A robot arm's first gear unit has to be held, centred, in the top of its cast base. Design the piece between them. z is measured up from the base's top, on the upright axis. Angles run anticlockwise from the front, seen from above.

- Base: 96 H7 bore, 16 deep; eight M4 threads on 112 mm, the first at 22.5°; a 5 mm dowel on the same circle at 45°.
- Gear unit: 74 mm pilot, 15 high, above a 90 mm flange with eight M4 clearance holes on 82 mm. The flange's front lies at z −13, and its screws come from below.
- The turning shoulder's underside is at z 13, and a 72 mm hub on it reaches down through the middle to the gear. A 10 mm stop pin in it sweeps round at 45 mm radius, down to z 5.
- From behind, a fixed finger 9 wide and 10 high lies on the base and reaches in to 40.5 mm radius. It may bend 6 mm either way.
- To zero the axis, a gauge with two 3 mm pins, one above the other, goes into this piece and into a hole in the shoulder's side at 135°, z 16.5.
- 51 N m of torque, 80 N m tilting, 200 pieces a year.

Everything here depends on two diameters running true to each other, so I turn the ring from 6061-T6 bar and cut the 96 mm spigot, the 74 mm bore and both seats in one chucking. The holes, track and window follow on the mill.

The ring is 123 mm across and 12 mm high above the base, which leaves 1 mm under the shoulder. Its screws sit in counterbores 4.5 mm deep, below that gap. The spigot is 13 mm long with an 11 mm wall, enough for the gear's M4 threads from below.

The stop pin runs in a track 11 mm wide and 8 mm deep. Its floor is at z 4, so the pin clears it by 1 mm. At the back a window 28 mm wide lets the finger in, with 9.5 mm on each side, more than it may bend. The stop's blow therefore goes into the base and not into this ring. A 3 mm gauge hole in the rim serves to zero the axis.

CAD program (CadQuery, mm):

```python
"""J1 ring."""

from math import cos, radians, sin, tan
import cadquery as cq

ZERO_D, ZERO_DEPTH = 3, 5
LEAD_IN = 0.5
FIT = 0.02
R1_PCD, R1_SCREW, R1_PITCH, R1_COUNT, R1_PILOT_D = 82, 4, 0.7, 8, 74
CLEAR = 4.5
RING_D, RING_H = 123, 12
RING_SPIGOT_D, RING_SPIGOT_H, RING_PCD, RING_SCREWS, RING_SINK = 96, 13, 112, 8, 4.5
RING_PIN_D, RING_PIN_L, RING_PIN_ANGLE, J1_ZERO = 5, 12, 45, 135  # the dowel that clocks the ring, and the angle of the gauge holes
DOG_R = 45
DOG_OUT = 8
DOG_TRACK = 11
STOP_WINDOW = 28
POINT, HSS_POINT = 0.5 / tan(radians(70)), 0.5 / tan(radians(59))  # height of a carbide and of a twist drill's point, for each mm of diameter


def polar(r, angle):
    return (r * cos(radians(angle)), r * sin(radians(angle)))


def lathe(profile):
    """A solid of revolution about z from (diameter, z) points."""
    points = [(d / 2, z) for d, z in profile]
    return cq.Workplane("XZ").polyline(points).close().revolve(360, (0, 0, 0), (0, 1, 0))


def stepped_hole(d, depth, pilot_d, pilot_depth):
    """The space of a tapped or reamed hole that enters at z = 0 and runs up."""
    return lathe([
        (0, -0.6), (d, -0.6), (d, depth),
        (pilot_d, depth), (pilot_d, pilot_depth),
        (0, pilot_depth + pilot_d * POINT),
    ])


# Origin on the base's top
spigot_d = RING_SPIGOT_D - FIT
result = lathe([
    (spigot_d - 2 * LEAD_IN, -RING_SPIGOT_H),
    (spigot_d, -RING_SPIGOT_H + LEAD_IN),
    (spigot_d, 0),
    (RING_D - 2 * LEAD_IN, 0),
    (RING_D, LEAD_IN),
    (RING_D, RING_H - LEAD_IN),
    (RING_D - 2 * LEAD_IN, RING_H),
    (R1_PILOT_D + 2 * LEAD_IN, RING_H),
    (R1_PILOT_D, RING_H - LEAD_IN),
    (R1_PILOT_D, -RING_SPIGOT_H + LEAD_IN),
    (R1_PILOT_D + 2 * LEAD_IN, -RING_SPIGOT_H),
])

# window of the stop arm
window = (
    cq.Workplane("XY", origin=(DOG_TRACK / 2 - DOG_R - 15, 0, -0.5))
    .box(30, STOP_WINDOW, RING_H + 1, centered=(True, True, False))
    .edges("|Z")
    .fillet(3.2)
)
result = result.cut(window)

# ring screws and their counterbores
result = (
    result.copyWorkplane(cq.Workplane("XY", origin=(0, 0, RING_H)))
    .polarArray(RING_PCD / 2, 180 / RING_SCREWS, 360, RING_SCREWS)
    .cboreHole(CLEAR, 8, RING_SINK)
)

# reducer screws
reducer_screw = stepped_hole(R1_SCREW, 9.5, R1_SCREW - R1_PITCH, 9.5 + 1.5 * R1_PITCH + 0.2)
for k in range(R1_COUNT):
    x, y = polar(R1_PCD / 2, (k + 0.5) * 360 / R1_COUNT)
    result = result.cut(reducer_screw.translate((x, y, -RING_SPIGOT_H)))

# dowel
pin_depth = RING_PIN_L / 2 + 0.5
dowel = stepped_hole(RING_PIN_D, pin_depth, RING_PIN_D - 0.2, pin_depth + 0.6)
result = result.cut(dowel.translate((*polar(RING_PCD / 2, RING_PIN_ANGLE), 0)))

# gauge hole, square into the rim
gauge_hole = (
    lathe([(0, -0.6), (ZERO_D, -0.6), (ZERO_D, ZERO_DEPTH), (0, ZERO_DEPTH + ZERO_D * HSS_POINT)])
    .rotate((0, 0, 0), (0, 1, 0), -90)
    .translate((RING_D / 2, 0, RING_H / 2))
    .rotate((0, 0, 0), (0, 0, 1), J1_ZERO)
)
result = result.cut(gauge_hole)

# the track of the stop pin
track = (
    cq.Workplane("XY", origin=(0, 0, RING_H))
    .circle(DOG_R + DOG_TRACK / 2)
    .circle(DOG_R - DOG_TRACK / 2)
    .extrude(-DOG_OUT)
)
result = result.cut(track)
```
